Sputtered metal would soon coat the ceramic stand-offs in a vacuum pump and short them. Each stand-off needs an earthed shield; a pump has four, so 6,000 a year.

Heights are along the stand-off's axis, from the end of its earthed bush.

- The bush is 5 mm across and has an M3 thread. An earthed plate lies behind it, and the screw comes through this plate.
- The ceramic is 10 mm across and reaches up to 11.2 mm.
- A live cup, 15 mm outside, surrounds the ceramic from 3.9 mm upward. It is held by an M3 screw through a 3.4 mm hole, so it can sit 0.2 mm off the axis.
- A live plate crosses the axis at 11.9 mm. Its two flanges run 17.5 mm from the axis.
- Live parts carry up to 7.7 kV. Keep at least 3.5 mm of vacuum to all of them.
- The shield must overlap the live cup, so that metal from the side can't fly straight onto the ceramic.
- It sees 1e-11 mbar and bakes at 350 °C.

The shield is a cup that opens toward the live side, with the live cup's rim inside it. Metal flying in from the side then meets one of the two walls before the ceramic.

Its diameter follows from the voltage. The live cup is 15 mm across, and 3.5 mm all round makes a bore of 22 mm.

That leaves nothing for play. The shield and the live cup can each sit 0.2 mm off their M3 screws, so the gap could shrink to 3.1 mm, 0.4 mm too little. I therefore make the bore 23.5 mm, and with 0.5 mm walls the shield is 24.5 mm outside. This leaves 4.25 - 0.4 = 3.85 mm at worst, and the live flanges are still 17.5 - 12.25 - 0.2 = 5.05 mm away.

It is 8 mm high, so its rim stands 7.5 mm above the bush. It overlaps the live cup by 7.5 - 3.9 = 3.6 mm and stays 4.4 mm short of the live plate. A rim 1 mm higher would come within 3.4 mm of it.

The floor is clamped between bush and plate, with a 3.4 mm hole for the M3 screw, and this also earths the shield. I draw it from a disc of 304. The disc is about 1.5 times as wide as the cup, which one draw can manage. The inside radius is 1.5 mm, three times the thickness.

CAD program (build123d, mm):

```python
"""Outer shield, open toward +z, the live side. z = 0 is the underside of its floor; the bush ends at z = 0.5."""

from build123d import *

OUTER_SHIELD_D = 24.5  # keeps 3.5 mm to the live cup even with both cups off their screws' axis
SHIELD_H = 8
SHIELD_T = 0.5
SHIELD_R = 1.5
SCREW_HOLE = 3.4


def barrel(d, z0, z1, mode=Mode.ADD):
    with Locations((0, 0, (z0 + z1) / 2)):
        Cylinder(d / 2, abs(z1 - z0), mode=mode)


def shield_form(d, inset, top):
    with BuildPart() as p:
        barrel(d - 2 * inset, inset, top)
        fillet(p.edges().sort_by(Axis.Z)[0], SHIELD_R + SHIELD_T - inset)
    return p.part


d = OUTER_SHIELD_D

with BuildPart() as p:
    add(shield_form(d, 0, SHIELD_H))
    add(shield_form(d, SHIELD_T, SHIELD_H), mode=Mode.SUBTRACT)
    Hole(SCREW_HOLE / 2)

result = p.part
```
